- A removable cover over the fuses and contactor in a cart's control box; it carries no controls.
- The box's opening is 620 mm wide and 228 high. This cover closes one half, and a separate panel closes the other half with its middle 163 mm from the opening's middle.
- Fixing points for this half: M6 threads behind the frame, 130 to each side and 137 above and below the cover's own middle, which is also 163 from the opening's middle.
- Frame screws at 342 from the opening's middle must stay reachable.
- A strip 30 mm wide, 226 high and 3 thick is welded behind this cover's inner edge, centred on the opening's middle. It closes the joint between the two panels and reaches behind the other one, so this cover comes off outer edge first.
- It faces the rear of the cart below knee height and gets bumped.
- An electrician takes it off to change a fuse. 60 a year.

A flat sheet is enough, since no devices are mounted on it. It measures 324 x 296 mm. Toward the middle that leaves a 2 mm joint to a neighbour of the same width, which the welded strip closes from behind. Outward it ends 325 mm from the opening's middle: 15 past the opening's edge, but short of the frame screws at 342. Above and below it overlaps the frame by 34 mm, which gives the four screws solid backing.

I make it 3 mm thick in S235. It spans only 228 mm between its upper and lower edges, so it stays flat without folded rims and takes a knock.

The holes are 7 mm for M6, which allows for the frame's welding. Corners have a 6 mm radius, because the cover is handled and legs brush past it. One laser cut gives it its whole shape.

The part in CadQuery (millimetres):

```python
"""Power panel."""

import cadquery as cq

PANEL_SIZE = (324, 296, 3)
PANEL_HOLES = [(y, z) for y in (-130, 130) for z in (-137, 137)]

result = (
    cq.Workplane("XY")
    .box(*PANEL_SIZE, centered=(True, True, False))
    .edges("|Z")
    .fillet(6)
    .faces(">Z")
    .workplane(origin=(0, 0, 0))
    .pushPoints(PANEL_HOLES)
    .hole(7)
)
```
